A camera looks down on a conveyor from a horizontal arm on a vertical post. Join the two so that height and direction can be set on site and then stay put.

The post is painted steel tube, 65 mm outside with a 3 mm wall, and runs on above and below the joint. The arm is painted steel tube, 40 mm outside with a 3 mm wall. It points square to the post at the same height, and its near end is 42 mm from the post's axis. It is 385 mm long and weighs 1.05 kg; camera and holder add about 1 kg at 295 mm from the post's axis.

Nothing moves, but the room is damp. Sixty a year are wanted, and fitters have only hexagon keys.

With the 4.05 kg block, whose centre lies 16 mm in front of the post's axis, weight puts 9.81 × (1.05 × 0.234 + 1.0 × 0.295 + 4.05 × 0.016) = 5.9 N·m on the post, so holding still matters more than strength. I mill one block of 6061-T6 and paint it. At 60 a year a casting would need a pattern and the same bores.

The post passes through a 65.6 mm bore, 105 mm long. Two M10 set screws press on it from behind, 60 mm apart, so they also resist tilting. The arm enters a blind 40.5 mm bore, 34.5 mm deep, which leaves 9.2 mm of metal before the post. One M10 set screw holds it from below. Loosening either side adjusts it without disturbing the other. Block, arm and camera weigh 6.1 kg together and slide down once both post screws are loose, so the block is propped first.

The bores are 0.6 and 0.5 mm wider than the tubes' nominal sizes, and are masked for painting. Drawn tube may be 0.3 mm oversize at 65 mm and 0.15 mm at 40 mm, and paint adds about 0.15 mm, so the tubes can reach 65.45 and 40.3 mm. With only 0.2 mm of play, the bores could be 0.25 and 0.1 mm too small. The arm can lean about 0.8° before its screw bites, so the camera is aligned after tightening. The block is 145 × 125 × 105 mm.

CAD program (CadQuery, mm):

```python
"""Cross clamp."""

import cadquery as cq

MAST_D = 65
BOOM_D = 40
CROSS_CLAMP = (145, 125, 105)
CROSS_CLAMP_Y = -14
BOOM_FROM = 42

MAST_PLAY, BOOM_PLAY = 0.6, 0.5  # for oversize tubes and their paint; the bores are masked for painting
CLAMP_FRONT, CLAMP_BACK = CROSS_CLAMP_Y - CROSS_CLAMP[1] / 2, CROSS_CLAMP_Y + CROSS_CLAMP[1] / 2
MAST_SCREW_Z, BOOM_SCREW_Y = (-30, 30), -60

clamp = (
    cq.Workplane("XY", origin=(0, CROSS_CLAMP_Y, 0))
    .box(*CROSS_CLAMP)
    .faces(">Z")
    .workplane(origin=(0, 0, 0))
    .hole(MAST_D + MAST_PLAY)
    .faces("<Y")
    .workplane(origin=(0, 0, 0))
    .hole(BOOM_D + BOOM_PLAY, -CLAMP_FRONT - BOOM_FROM)
    .faces(">Y")
    .workplane(origin=(0, 0, 0))
    .pushPoints([(0, z) for z in MAST_SCREW_Z])
    .hole(10, CLAMP_BACK)
    .faces("<Z")
    .workplane(origin=(0, BOOM_SCREW_Y, 0))
    .hole(10, CROSS_CLAMP[2] / 2)
)

result = clamp
```
